The arched tail of a drone needs a cross member that ties its two booms to its skins. One per tail, 60 a year.

Datum: the mid-height of the tail at the arch's top. The arch has a 123 mm radius, then flanks that fall at 41°. At this station the 0.8 mm skins are about 25 mm apart inside at the middle, and closer, measured square to them, out along the flanks (surfaces supplied). Sintered tip caps meet the skins' ends 260 mm out and reach inside them to 254 mm out; stay clear of their inner ends. A 3 mm centre rib, slotted from above down to mid-height, crosses at right angles and is already in place when this piece is lowered in. Each boom's socket ends in an 11.4 mm spigot that passes through, 96 mm out and 51 mm below the datum.

Outboard of a boom, the air pushes each flank with 20 N, 130 mm away along the slope. Keep it light.

An arched plate cut from 3 mm plywood follows both skins with one laser cut and glues to them along its whole length. It spans 476 mm, which keeps it clear of the caps.

A slot from below, up to mid-height, lets it drop over the centre rib. Twelve 14 mm holes lighten it and leave about 3 mm or more at each edge.

The spigots pass close to the lower edge. A closed hole would leave hardly any wood there, so each is opened downward as a slot. That makes the weakest section: about 11 mm of wood above the spigot. The flank's load brings 20 × 0.13 = 2.6 N m, which would bend the plywood alone to about 40 MPa. That is high for plywood, so the bonded skins have to share the load, and this joint is the one to proof-load first.

The part in FreeCAD (millimetres):

```python
"""Tail spar, drawn flat: x runs along the span and y up. The brief's datum lies at x = 0, y = 390."""

import math
import FreeCAD as App
import Part
from FreeCAD import Vector

TAIL_SKIN = 0.8
PLY = 3
BOND = 0.15
CHORD_Z = 339
TAIL_ROWS = (
    (0, -636, -937, 15, -15, -712, -712, 0),
    (40, -636, -937, 16, -16, -713, -713, 0),
    (82, -637, -937, 18, -18, -715, -715, 0),
    (128, -641, -936, 18, -18, -722, -722, 0),
    (176, -656, -933, 16, -16, -735, -735, 0),
    (216, -679, -930, 14, -14, -752, -752, 0),
    (243, -706, -927, 12, -12, -772, -772, 0),
    (263, -739, -925, 10, -10, -795, -795, 0),
    (279, -785, -926, 7, -7, -828, -828, 0),
    (288, -840, -929, 4, -4, -867, -867, 0),
    (292, -885, -931, 2, -2, -900, -900, 0),
)
TAIL_APEX_Z, TAIL_ARCH_R, TAIL_DROOP = 390, 123, 41
BOOM_Y = 96
SPIGOT_D = 11.4
TAIL_SPAR_X = -776


def spaced(start, end, count):
    return [start + (end - start) * k / count for k in range(count + 1)]


def bending(rows):
    """Second derivatives of the fair curves (natural splines) through each column of the rows."""
    steps = [b[0] - a[0] for a, b in zip(rows, rows[1:])]
    columns = []
    for c in range(1, len(rows[0])):
        rates = [(b[c] - a[c]) / h for a, b, h in zip(rows, rows[1:], steps)]
        carry, value = [0.0], [0.0]
        for g, h, p, q in zip(steps, steps[1:], rates, rates[1:]):
            pivot = 2 * (g + h) - g * carry[-1]
            value.append((6 * (q - p) - g * value[-1]) / pivot)
            carry.append(h / pivot)
        second = [0.0]
        for k, v in zip(carry[::-1], value[::-1]):
            second.append(v - k * second[-1])
        columns.append(second[::-1])
    return columns


def both_sides(rows):
    return (*((-r[0], *r[1:]) for r in rows[:0:-1]), *rows)


TAIL = both_sides(TAIL_ROWS)
TAIL_BENDING = bending(TAIL)


def row_at(station):
    """The sizes at a station between the rows."""
    k = min(max(sum(r[0] <= station for r in TAIL) - 1, 0), len(TAIL) - 2)
    step = TAIL[k + 1][0] - TAIL[k][0]
    b = (station - TAIL[k][0]) / step
    a = 1 - b
    return [a * low + b * high + ((a ** 3 - a) * m[k] + (b ** 3 - b) * m[k + 1]) * step ** 2 / 6
            for low, high, m in zip(TAIL[k][1:], TAIL[k + 1][1:], TAIL_BENDING)]


def tail_chord(y):
    on_arch = min(abs(y), TAIL_ARCH_R * math.sin(math.radians(TAIL_DROOP)))
    return TAIL_APEX_Z - TAIL_ARCH_R + math.sqrt(TAIL_ARCH_R ** 2 - on_arch ** 2) - (abs(y) - on_arch) * math.tan(math.radians(TAIL_DROOP))


def foil_height(x, y, side):
    """Height of an aerofoil's back (side 1) or belly (side -1). Its trailing edge is two skins and a glue line thick."""
    nose, tail, back, belly, back_x, belly_x, share = row_at(y)
    crest, crest_x = (back, back_x) if side > 0 else (belly, belly_x)
    if x < crest_x:
        edge = side * (TAIL_SKIN * (1 - 0.1 * share ** 2 * (side > 0)) + BOND / 2) * math.hypot(1, tail_chord(y + 0.5) - tail_chord(y - 0.5))
        t, reflex = (crest_x - x) / (crest_x - tail), 0.5 + share * (-0.5 if side > 0 else 0.9)
        return tail_chord(y) + crest + (edge - crest) * t * t * (1 + reflex * (1 - t))
    round_nose = math.sqrt(max(1 - ((x - crest_x) / (nose - crest_x)) ** 2, 0))
    point = (1 - share) * (1 - (back - belly) / 2 / abs(crest)) + share * (0.45 if side > 0 else 0.32)
    return tail_chord(y) + crest * round_nose * (1 - point + point * round_nose)


def foil_skin(y, u, side):
    """A point on one face of an aerofoil, from its leading edge (u = 0) to its trailing edge (u = 1)."""
    nose, tail = row_at(y)[:2]
    x = nose + (tail - nose) * (1 - math.cos(u * math.pi / 2))
    return complex(x, foil_height(x, y, side))


def sunk(station, u, side, depth):
    """The point that lies a depth under a skin, in the plane of its station."""
    along = foil_skin(station, u + 1e-4, side) - foil_skin(station, u - 1e-4, side)
    inward = along / abs(along) * 1j * side
    drift = ((foil_skin(station + 0.2, u, side) - foil_skin(station - 0.2, u, side)) / inward).real / 0.4
    return foil_skin(station, u, side) + inward * depth * math.hypot(1, drift)


def skin_height(x, y, side, depth=0.0):
    """Height of the face that lies a depth under an aerofoil's back or belly."""
    nose, tail = row_at(y)[:2]
    above = x
    for _ in range(5):
        found = sunk(y, max(math.acos(min(1 - (nose - above) / (nose - tail), 1)) * 2 / math.pi, 0.001), side, depth)
        above += x - found.real
    return found.imag


def web_edge(x, half, side, thickness=PLY):
    """Points of the upper or lower edge of an upright cross plate at x, a glue line inside the skin."""
    shares = [(1 - math.cos(t)) / 4 + t / math.pi / 2 for t in spaced(0, math.pi, 28)]
    points = []
    for t in shares:
        y = half * (2 * t - 1)
        z = side * min(side * skin_height(face_x, y, side, TAIL_SKIN + BOND)
                       for face_x in (x + thickness / 2, x - thickness / 2))
        points.append(Vector(y, z, 0))
    return points


def frame_outline(x, half):
    """A cross frame's outline, in the aircraft's y and z."""
    edges = []
    upper, lower = (web_edge(x, half, side) for side in (1, -1))
    for points in (upper, lower):
        curve = Part.BSplineCurve()
        curve.interpolate(points)
        edges.append(curve.toShape())
    return Part.Face(Part.Wire([
        edges[0],
        Part.LineSegment(upper[-1], lower[-1]).toShape(),
        edges[1],
        Part.LineSegment(lower[0], upper[0]).toShape(),
    ]))


def spigot_slot(x, y, d, depth):
    """A cutter for a round hole that is open downward, to a depth below its centre."""
    r = d / 2
    arc = Part.Arc(Vector(x + r, y, -PLY), Vector(x, y + r, -PLY), Vector(x - r, y, -PLY)).toShape()
    sides = Part.makePolygon([
        Vector(x - r, y, -PLY),
        Vector(x - r, y - depth, -PLY),
        Vector(x + r, y - depth, -PLY),
        Vector(x + r, y, -PLY),
    ])
    return Part.Face(Part.Wire([arc] + sides.Edges)).extrude(Vector(0, 0, 2 * PLY))


lightening = [(y, tail_chord(y), 14) for half in (26, 52, 132, 154, 176, 198) for y in (half, -half)]

outline = frame_outline(TAIL_SPAR_X, 238)
spar = outline.extrude(Vector(0, 0, PLY / 2)).fuse(outline.extrude(Vector(0, 0, -PLY / 2))).removeSplitter()

cutters = [Part.makeCylinder(d / 2, 2 * PLY, Vector(x, y, -PLY)) for x, y, d in lightening]
cutters += [spigot_slot(s * BOOM_Y, CHORD_Z, SPIGOT_D + 0.2, 30) for s in (1, -1)]
cutters.append(Part.makeBox(PLY + 0.2, 40, 2 * PLY, Vector(-(PLY + 0.2) / 2, TAIL_APEX_Z - 40, -PLY)))

result = spar.cut(cutters)
Part.show(result)
```
